This is the upper half of a swivelling wheel turret that carries 4.6 N of a floor robot's weight and turns endlessly, greased, under a flat roof at z 31 (mm from the floor). A collar hangs from the roof to z 26.8 and rises to z 36; its outside is 11.6 across, and its bore 8.2 at the bottom, tapering by 0.6° a side. A 4.5 shaft passes down the middle to a bevel gear 17 across, whose hub ends at z 24.4. The 4.5 axle lies across at z 15, with a bevel pinion 14.1 across, whose back is 9.6 to one side of the centre, and with wheel hubs whose inner faces are 26.6 apart. A cover closes the underside at that height with two 2 × 6 screws, 14 either side of the centre, square to the axle; round each screw it has a socket 4.7 across and 0.8 deep. The tyres push with up to 2.1 N at the floor. Make 200,000 a year.

The piece is a bearing on several faces, so it is acetal, which runs well when greased, and it is moulded in one.

- Its walls, 1.5 to 1.8 mm thick, rise to the roof as a thrust rim of about 39 × 25 mm, long in the way of travel. Taken at its inner edge, the rim stays flat up to a push of about 4.6 × 18.2 / 31 = 2.7 N, above the 2.1 N expected.
- A neck runs in the collar and steadies the upright shaft. It tapers by 0.6° like the collar, which gives the mould its draft and keeps the play at 0.2 mm along the whole length.
- The width of 26 mm leaves 0.3 mm to each wheel hub.
- The mould parts at the axle's height, so each axle seat is an open half bore of 4.7 mm, about 3 mm long. No side core is needed, and the axle drops in from below.
- The two screw bosses stand 0.8 mm proud and locate the cover.

The model, in FreeCAD:

```python
"""Turret carrier. Both wheels are fast on one axle, so the turret holds its heading over the floor until a tyre skids, at about 50 N mm.
Its greased thrust rim drags with only 12 N mm: on open floor, where the wheels push with 0.7 N, the body swings in behind it
like a trailer, and is straight again within half a metre. Blocked, the wheels push with 2.1 N, a tyre skids and the turret swivels."""

import FreeCAD as App
import Part
from FreeCAD import Vector
from math import atan2, pi, radians, sqrt, tan

DRAFT = 1
PIN_DRAFT = 0.6
SKIN = 1.8  # walls and roof
INNER_ROUND = 0.6
PIN_PLAY = 0.2
END_PLAY = 0.2
SMALL_PILOT = 1.6
SMALL_HOLE = 2.4
SMALL_BOSS = 4.6
WHEEL_D = 30
AXLE_Z = WHEEL_D / 2
SHAFT_D = 4.5
WELL_ROOF_Z = 31
COLLAR_LOW_Z = 26.8
COLLAR_TOP_Z = 36
CARRIER_R, CARRIER_WIDE, CARRIER_ROOF_Z, NECK_D, AXLE_SEAT, CARRIER_SCREW_X = 20, 26, 24.6, 8, 3, 14
SPIGOT = 0.8
CARRIER_SCREWS = [side * CARRIER_SCREW_X for side in (-1, 1)]


def lean(high, draft=DRAFT):
    return high * tan(radians(draft))


def carrier_outline(grow, z):
    r, half, corner = CARRIER_R + grow, CARRIER_WIDE / 2 + grow, 3 + grow
    # Centres of the corner rounds
    y = half - corner
    x = sqrt((r - corner) ** 2 - y ** 2)
    a = atan2(y, x)

    def arc(cx, cy, radius, start, end):
        circle = Part.Circle(Vector(cx, cy, z), Vector(0, 0, 1), radius)
        return Part.ArcOfCircle(circle, start, end).toShape()

    return Part.Wire([
        arc(0, 0, r, -a, a),
        arc(x, y, corner, a, pi / 2),
        Part.LineSegment(Vector(x, half, z), Vector(-x, half, z)).toShape(),
        arc(-x, y, corner, pi / 2, pi - a),
        arc(0, 0, r, pi - a, pi + a),
        arc(-x, -y, corner, pi + a, 3 * pi / 2),
        Part.LineSegment(Vector(-x, -half, z), Vector(x, -half, z)).toShape(),
        arc(x, -y, corner, 3 * pi / 2, 2 * pi - a),
    ])


def drafted(grow, z0, z1):
    """The carrier's outline at z0 drawn to z1, narrowing by the draft on its way."""
    return Part.makeLoft([carrier_outline(grow, z0), carrier_outline(grow - lean(abs(z1 - z0)), z1)], True, True)


def boss(d, z0, z1, x=0, draft=DRAFT):
    """A round pad or pocket, d across at z0."""
    high = abs(z1 - z0)
    way = Vector(0, 0, 1 if z1 > z0 else -1)
    return Part.makeCone(d / 2, d / 2 - lean(high, draft), high, Vector(x, 0, z0), way)


def mouth(d, z, way, x=0, lead=0.3):
    """The lead-in of a hole that runs from z up (1) or down (-1)."""
    return boss(d + 2 * lead, z, z + way * (lead + 0.1), x, draft=45)


def level(shape, z):
    return [e for e in shape.Edges if abs(e.BoundBox.ZMin - z) < 1e-3 and abs(e.BoundBox.ZMax - z) < 1e-3]


def pocket(grow, z0, z1, r=INNER_ROUND):
    """A drafted room whose floor at z1 runs into its walls with a radius."""
    solid = drafted(grow, z0, z1)
    return solid.makeFillet(r, level(solid, z1))


NECK_TOP_Z = COLLAR_TOP_Z - END_PLAY


def axle_seat():
    return Part.makeCylinder((SHAFT_D + PIN_PLAY) / 2, 2 * CARRIER_WIDE, Vector(0, -CARRIER_WIDE, AXLE_Z), Vector(0, 1, 0))


def neck_r(z):
    return NECK_D / 2 - lean(z - COLLAR_LOW_Z, PIN_DRAFT)


roof_top_z = CARRIER_ROOF_Z + SKIN

# The walls rise to the well's roof as the thrust rim, which stays flat up to a push of 2.7 N
carrier = drafted(0, AXLE_Z, WELL_ROOF_Z)
carrier = carrier.cut(pocket(-SKIN, AXLE_Z, CARRIER_ROOF_Z))
carrier = carrier.cut(pocket(-SKIN, WELL_ROOF_Z, roof_top_z))

# Neck that runs in the well's collar and steadies the upright shaft
neck = Part.makeCone(neck_r(roof_top_z), neck_r(NECK_TOP_Z - 0.4), NECK_TOP_Z - 0.4 - roof_top_z, Vector(0, 0, roof_top_z))
neck_tip = Part.makeCone(neck_r(NECK_TOP_Z - 0.4), neck_r(NECK_TOP_Z) - 0.4, 0.4, Vector(0, 0, NECK_TOP_Z - 0.4))
carrier = carrier.fuse(neck.fuse(neck_tip)).removeSplitter()
bore = SHAFT_D + PIN_PLAY + 2 * lean(NECK_TOP_Z - CARRIER_ROOF_Z, PIN_DRAFT)
carrier = carrier.cut(boss(bore, NECK_TOP_Z, CARRIER_ROOF_Z, draft=PIN_DRAFT))
carrier = carrier.cut(mouth(bore, NECK_TOP_Z, -1))

# Screw bosses, and the axle's two seats
for x in CARRIER_SCREWS:
    carrier = carrier.fuse(boss(SMALL_BOSS + 0.2, CARRIER_ROOF_Z, AXLE_Z - SPIGOT, x)).removeSplitter()
    carrier = carrier.cut(boss(SMALL_PILOT, AXLE_Z - SPIGOT, AXLE_Z + 4.5, x, PIN_DRAFT))
    carrier = carrier.cut(boss(SMALL_HOLE, roof_top_z, AXLE_Z + 4.5, x))
    carrier = carrier.cut(mouth(SMALL_PILOT, AXLE_Z - SPIGOT, 1, x))

seat_in, seat_out = CARRIER_WIDE / 2 - AXLE_SEAT - 0.1, CARRIER_WIDE / 2 - 1
seat_half = (SHAFT_D + 3) / 2
slope = lean(CARRIER_ROOF_Z - AXLE_Z, PIN_DRAFT)
# The wedge narrows along y, and is turned to narrow downwards
seat = Part.makeWedge(-seat_half, -CARRIER_ROOF_Z, seat_in, seat_in + slope, -seat_half + slope,
                      seat_half, -AXLE_Z, seat_out, seat_out - slope, seat_half - slope)
seat = seat.rotated(Vector(0, 0, 0), Vector(1, 0, 0), -90)
for angle in (0, 180):
    carrier = carrier.fuse(seat.rotated(Vector(0, 0, 0), Vector(0, 0, 1), angle)).removeSplitter()
carrier = carrier.cut(axle_seat())

result = carrier.removeSplitter()
Part.show(result)
```
